Design the frame that carries the works of a handheld vacuum tool and slides up into its tubular handle. Heights count from the tool's base, depths from its axis, back positive.

- CR123A cell, 17 x 34.5 mm, axis at +2.5, changed by hand. Its sprung contacts need 3.1 mm at each end and must not take knocks.
- Board in front, 16 mm wide, from 4.8 to 120, with 2.2 mm screws at 53.3 and 90. A 5 mm thermal pad at 17 joins it to the cell, the contacts' 1 mm tails are soldered into it, and the pump plugs into its back at 79.
- Three rubber pieces, 5 mm thick, with 23 mm flats at -5.2: an air boot at 60.5 and pump mounts at 100.5 and 113.5. The closing cap pushes the boot upward. Round collars on the rubber, 14.4 mm across with their axis at +2.5, hold motor and filter, which must touch nothing hard.
- Ferrite ring, 11 mm bore, under the foot at 4.7.
- Handle: stops at 142, on both sides from 11 mm out, two ribs at the back, 7.6 mm across, as a key, and a flat inside the front wall, at -14.1 by the stops, that steadies the frame's top.
- Room: radius 12.6 mm at the foot, widening evenly to 14 at 54, but cut by flats in front and at the back, 12.5 mm from the axis at the foot and 13 at 54; above that, radius 14.7. The cap's air duct, up to 4.7 mm across, runs at 4.2 to the side and +12.95.

It may fall 1 m. Yearly: 2,000.

Nearly all the parts can go in from the front or the back, so I build on one flat deck. An open-and-shut mould then forms it without slides. It is hidden, so plain polycarbonate serves.

The deck is 1.5 mm thick with its back face at -5.2, where the rubber flats rest. It is 20.6 mm wide in the cap and 25.6 mm above. The cell lies in a cradle of 8.5 mm radius. Stops stand 0.6 mm from each end of its can and catch it in a fall before the contacts are crushed. Gaps in the side walls let fingers lift its lower end.

Pockets 0.5 mm smaller than the rubber pieces grip them. A 1.8 mm bulkhead above the boot takes the cap's push and carries it to the stops at 142. At the top, a fork narrows from 14 to 8 mm, so it finds the handle's ribs unseen.

In front, rails flank the board, and bosses hold it 1.5 mm off the deck. A small pilot below centres the ferrite.

CAD program (CadQuery, mm):

```python
"""Chassis. A flat deck: cell bay, mount pockets and bulkheads behind it, board rails, bosses and a skid in front."""

from math import radians, sin, tan
import cadquery as cq

DRAFT = 1
LONG_DRAFT = 0.6  # on long cores and ribs
CAP_H = 42
SHOULDER_INSIDE = [(14.75, 143.5), (13.7, 148.5), (12.4, 152.2), (11.1, 155.3), (9.5, 157.5)]
CAP_TOP = 54
CAP_LEDGE_R = 12.6
DUCT_X = 4.2
DUCT_Y = 12.95
DUCT_D = 3.6
NECK_Z = 159.5
CHASSIS_Z = 4.7
CHASSIS_TOP = 142
FORK_W, FORK_MOUTH, FORK_H, SKID_H = 8, 14, 5, 8.7
DECK_Y, DECK_T, DECK_W, DECK_STEP, BULKHEAD = -5.2, 1.5, 25.6, 55, 1.8
CELL_D = 17
CELL_L = 34.5
POLE_H = 1.2
CELL_Y, BAY_W, CELL_STOP, CELL_PLAY, FINGER_GAP_Z = 2.5, 17.6, 1.3, 0.5, 19
PAD_W = 5
CONTACT_T = 0.2
CONTACT_R = 0.8
CONTACT_LEAN = 15
CONTACT_LEAF = 8
CONTACT_PRESS = 1
TAIL_W = 1
CONTACT_REACH = 2 * (CONTACT_R + CONTACT_T) + CONTACT_LEAF * sin(radians(CONTACT_LEAN)) - CONTACT_PRESS
BAY_Z, BAY_L = CHASSIS_Z + BULKHEAD, CELL_L + 2 * CONTACT_REACH
PUMP_Y = 2.5
MOUNT_W = 23
MOUNT_T = 5
MOUNT_SQUEEZE = 0.5
BUFFER_D = 14.4
BOOT_Z = 60.5
MOUNTS_Z = (100.5, 113.5)
BOARD_W = 16
BOARD_T = 1
BOARD_TOP = 120
BOARD_LIFT = 1.5
BOARD_Y = DECK_Y - DECK_T - BOARD_LIFT
BOARD_SCREWS_Z = (53.3, 90)
BOSS_D = 4.6
PILOT_D = 1.8
COIL_SOCKET_Z, PUMP_SOCKET_Z = 24, 79

back = cq.Plane.named("ZX", (0, DECK_Y, 0))
front = cq.Plane.named("XZ", (0, DECK_Y, 0))
board_side = cq.Plane.named("XZ", (0, DECK_Y - DECK_T, 0))


def drafted(plane, outline, height, draft):
    """A prism on plane over a closed outline, with sharp corners, that narrows as it rises."""
    foot = cq.Wire.makePolygon([cq.Vector(x, y, 0) for x, y in outline], close=True)
    head = foot.offset2D(-height * tan(radians(draft)), "intersection")[0].translate(cq.Vector(0, 0, height))
    return cq.Workplane(obj=cq.Solid.makeLoft([foot, head], True).moved(cq.Location(plane)))


def flared(length, width, height, draft):
    """A rectangular core on the deck's back, centred on Z = 0, that widens as it rises."""
    growth = 2 * height * tan(radians(draft))
    return (
        cq.Workplane(back)
        .rect(length, width)
        .workplane(offset=height)
        .rect(length + growth, width + growth)
        .loft(ruled=True)
    )


narrow, bay_middle = BAY_W + 2 * DECK_T, BAY_Z + BAY_L / 2
cell_middle = bay_middle - POLE_H / 2
pockets, fork_z = [(z, 0) for z in (BOOT_Z, *MOUNTS_Z)], CHASSIS_TOP - FORK_H

chassis = cq.Workplane(back).pushPoints(pockets).rect(MOUNT_T + 2.4, DECK_W).extrude(4, taper=DRAFT)
pocket = flared(MOUNT_T - MOUNT_SQUEEZE, MOUNT_W - MOUNT_SQUEEZE, 5, DRAFT)
for z, _ in pockets:
    chassis = chassis.cut(pocket.translate((0, 0, z)))

# backs the boot against the cap's push
chassis = chassis.union(
    cq.Workplane(back)
    .center(BOOT_Z + (MOUNT_T + BULKHEAD) / 2 - 0.1, 0)
    .rect(BULKHEAD, DECK_W)
    .extrude(21, taper=LONG_DRAFT)
)

# motor and filter touch rubber only
way_y, way_top = PUMP_Y - BUFFER_D / 2 - 0.2, BUFFER_D / 2 + 0.4
way_foot = way_top - 24 * tan(radians(LONG_DRAFT))
way = (
    cq.Workplane("XY")
    .polyline([(-way_foot, way_y), (way_foot, way_y), (way_top, way_y + 24), (-way_top, way_y + 24)])
    .close()
    .extrude(CHASSIS_TOP)
    .edges("|Z and <Y")
    .fillet(BUFFER_D / 2 - 0.2)
)
chassis = chassis.cut(way)

# a flared fork finds the shell's key ribs
fork = drafted(
    back,
    [
        (fork_z, FORK_W / 2),
        (fork_z + 1, FORK_W / 2),
        (CHASSIS_TOP, FORK_MOUTH / 2),
        (CHASSIS_TOP, DECK_W / 2),
        (CHASSIS_TOP - BULKHEAD, DECK_W / 2),
        (CHASSIS_TOP - BULKHEAD, FORK_MOUTH / 2 + 0.9),
        (fork_z, FORK_W / 2 + 1.5),
    ],
    21,
    LONG_DRAFT,
)
chassis = chassis.union(fork).union(fork.mirror("YZ"))
chassis = chassis.union(
    cq.Workplane(back).center(bay_middle, 0).rect(BAY_L + 2 * BULKHEAD, narrow).extrude(21, taper=LONG_DRAFT)
)

# skid: the mounts press it on the shell
chassis = chassis.union(
    cq.Workplane(front)
    .center(0, CHASSIS_TOP - BULKHEAD / 2)
    .rect(BOARD_W - 2, BULKHEAD)
    .extrude(SKID_H, taper=DRAFT)
)

# pilot for ferrite and coil
chassis = chassis.union(
    cq.Workplane(back).center(CHASSIS_Z - 0.5, 0).rect(3, 3).extrude(-2 * DECK_Y, taper=LONG_DRAFT)
)
chassis = chassis.cut(flared(BAY_L, BAY_W, 22, LONG_DRAFT).translate((0, 0, bay_middle)))

# finger gaps: the cell is lifted by its lower end
gap_inset = 20 / tan(radians(80))
chassis = chassis.cut(
    cq.Workplane("YZ")
    .polyline([
        (1, FINGER_GAP_Z - 11 + gap_inset),
        (21, FINGER_GAP_Z - 11),
        (21, FINGER_GAP_Z + 11),
        (1, FINGER_GAP_Z + 11 - gap_inset),
    ])
    .close()
    .extrude(narrow, both=True)
)

# stops at the can's ends keep a knock off the contacts
chassis = chassis.union(
    cq.Workplane(back)
    .center(cell_middle, 0)
    .rarray(CELL_L - POLE_H + CELL_PLAY + CELL_STOP, BAY_W - 4, 2, 2)
    .rect(CELL_STOP, 5)
    .extrude(CELL_D / 2, taper=LONG_DRAFT)
)

foot_r, head_r = CAP_LEDGE_R - 0.3, SHOULDER_INSIDE[0][0] - 0.2
chassis = chassis.intersect(
    cq.Workplane("XZ")
    .polyline([(0, 0), (foot_r, 0), (foot_r, DECK_STEP), (head_r, DECK_STEP), (head_r, NECK_Z), (0, NECK_Z)])
    .close()
    .revolve(360, (0, 0, 0), (0, 1, 0))
)

# passes the cap's duct
chassis = chassis.cut(
    cq.Workplane("XY").center(DUCT_X, DUCT_Y).circle(DUCT_D / 2 + 0.75).extrude(CAP_TOP)
)

deck_side = [
    (narrow / 2, CHASSIS_Z),
    (narrow / 2, DECK_STEP - 2),
    (DECK_W / 2, DECK_STEP),
    (DECK_W / 2, CHASSIS_TOP),
]
chassis = chassis.union(
    drafted(front, deck_side + [(-x, z) for x, z in reversed(deck_side)], DECK_T, DRAFT)
)

# rails
rail_l = CHASSIS_TOP - CAP_H - 1
chassis = chassis.union(
    cq.Workplane(board_side)
    .pushPoints([(x, CAP_H + rail_l / 2) for x in (-BOARD_W / 2 - 1, BOARD_W / 2 + 1)])
    .rect(1.3, rail_l)
    .extrude(BOARD_LIFT + BOARD_T, taper=DRAFT)
)

# the board's bosses and rests
chassis = chassis.union(
    cq.Workplane(board_side)
    .pushPoints([(0, z) for z in BOARD_SCREWS_Z])
    .circle(BOSS_D / 2)
    .extrude(BOARD_LIFT, taper=DRAFT)
)
chassis = chassis.union(
    cq.Workplane(board_side)
    .pushPoints([(0, COIL_SOCKET_Z), (0, BOARD_TOP - 3)])
    .rect(10, 1.2)
    .extrude(BOARD_LIFT, taper=DRAFT)
)
screws = [(z, 0) for z in BOARD_SCREWS_Z]
chassis = chassis.union(
    cq.Workplane(back)
    .pushPoints(screws)
    .circle(BOSS_D / 2)
    .extrude(6 - (DECK_Y - BOARD_Y), taper=LONG_DRAFT)
)
chassis = chassis.cut(
    cq.Workplane("ZX", origin=(0, BOARD_Y, 0)).pushPoints(screws).circle(PILOT_D / 2).extrude(6, both=True)
)

# cradle
chassis = chassis.cut(
    cq.Workplane("XY", origin=(0, CELL_Y, cell_middle)).cylinder(CELL_L, CELL_D / 2)
)

# windows for the thermal pad, the pump's socket and the contacts' tails
chassis = chassis.cut(
    cq.Workplane(front).center(0, cell_middle).rect(PAD_W + 0.6, CELL_L).extrude(DECK_T)
)
chassis = chassis.cut(
    cq.Workplane(front).center(0, PUMP_SOCKET_Z).rect(8, 8).extrude(DECK_T).edges("|Y").fillet(1)
)
chassis = chassis.cut(
    cq.Workplane(front)
    .pushPoints([(0, BAY_Z + 0.6), (0, BAY_Z + BAY_L - 0.6)])
    .rect(TAIL_W + 0.6, 1.2)
    .extrude(DECK_T)
)

result = chassis
```
